- Holds a robot's control cable at the end of a sheet-metal arm that slopes up at 40°.
- Datum: end of the arm's web x = 0, pointing outwards; middle plane y = 0.
- Arm: channel open downwards, 36.2 mm wide inside, 2 mm inside bend radius, 1.9 mm thick. Two 4.5 mm holes in the web at x = -11, y = ±8.
- Cable: 12 mm in diameter, square to the web, axis at x = 37.5.
- A cap clamps it from outside: 44 mm wide, 18 mm high, M4 screws at y = ±14, 9.1 mm below the web's underside, with 1 mm left between the two parts.
- Load: 100 N straight down on the cable.
- Dust and spatter.
- Quantity: 100 a year.

A tongue fits up inside the channel and a wider head carries the cable. The tongue is 31.2 mm wide, so it lies flat on the web between the bend radii.

Square to the arm the tug is 100 × cos 40° = 77 N, 48.5 mm from the two M4 screws. Along the arm it is 100 × sin 40° = 64 N inwards, at worst at the head's lower edge, 18 mm below the web, and tips the grip the same way. The tongue runs 9 mm further back and bears on the web there, so the screws together see (77 × 57.5 + 64 × 18) / 9 = 620 N, which M4 takes easily.

The head has half of a 12 mm bore in its end face. As it stops 0.5 mm short of the cable's axis, the cap can squeeze the cable before the faces meet.

A window of 15 by 32 mm lightens the head; the 6 mm walls beside it carry less than 5 MPa. It is milled from 6061 plate in two set-ups, and the cap's threads are tapped in a jig.

The part in CadQuery (millimetres):

```python
"""Cable grip. The end of the arm's web, x = 0 in the brief, is at x = 85 here; the web's underside is at z = 9.1."""

import cadquery as cq

BEND_R = 2
BOSS_SIZE = (36, 40)
ARM_T, ARM_L, ARM_H, GRIP_X, GRIP_W, GRIP_CAP, CONTROL_CABLE = 1.9, 85, 11, (65, 122), 44, 10, 12
PITCH = {2: 0.4, 3: 0.5, 4: 0.7, 5: 0.8, 6: 1, 10: 1.5}
SIDES = (1, -1)


def tapped(body, plane, points, m, length, grip):
    """Blind tapped holes for screws of this length; grip is the thickness that is clamped.

    The drill goes two pitches past the thread.
    """
    depth = length + 2 * PITCH[m] - grip
    return (
        body.copyWorkplane(cq.Workplane(plane))
        .pushPoints(points)
        .cboreHole(m - PITCH[m], m, depth, depth + 2 * PITCH[m])
    )


(x0, x1), tongue = GRIP_X, BOSS_SIZE[1] / 2 - ARM_T - BEND_R - 0.5
step = ARM_L + 2.5
bottom, top = -9, ARM_H - ARM_T

grip = (
    cq.Workplane("XY", origin=(0, 0, bottom))
    .polyline([
        (x0, tongue), (step, tongue), (step, GRIP_W / 2), (x1, GRIP_W / 2),
        (x1, -GRIP_W / 2), (step, -GRIP_W / 2), (step, -tongue), (x0, -tongue),
    ])
    .close()
    .extrude(top - bottom)
)
grip = grip.edges("|Z").edges("<<X[1]").edges("<<Y[1] or >>Y[1]").fillet(3.5)
grip = grip.edges("|Z and <X").fillet(2)
grip = grip.edges("|Z and (<Y or >Y)").fillet(1)

cable = cq.Workplane("XY", origin=(x1 + 0.5, 0, -ARM_H)).circle(CONTROL_CABLE / 2).extrude(2 * ARM_H)
window = (
    cq.Workplane("XY", origin=((ARM_L + 6 + x1 - 16) / 2, 0, bottom))
    .rect(x1 - 16 - (ARM_L + 6), 32)
    .extrude(ARM_H - bottom)
    .edges("|Z")
    .fillet(5)
)
grip = grip.cut(cable).cut(window)

grip = tapped(
    grip, cq.Plane.named("XY", origin=(x0 + 9, 0, top)), [(0, side * 8) for side in SIDES],
    m=4, length=8, grip=ARM_T,
)
grip = tapped(
    grip, cq.Plane.named("YZ", origin=(x1, 0, 0)), [(side * 14, 0) for side in SIDES],
    m=4, length=20, grip=GRIP_CAP + 1,
)

result = grip
```
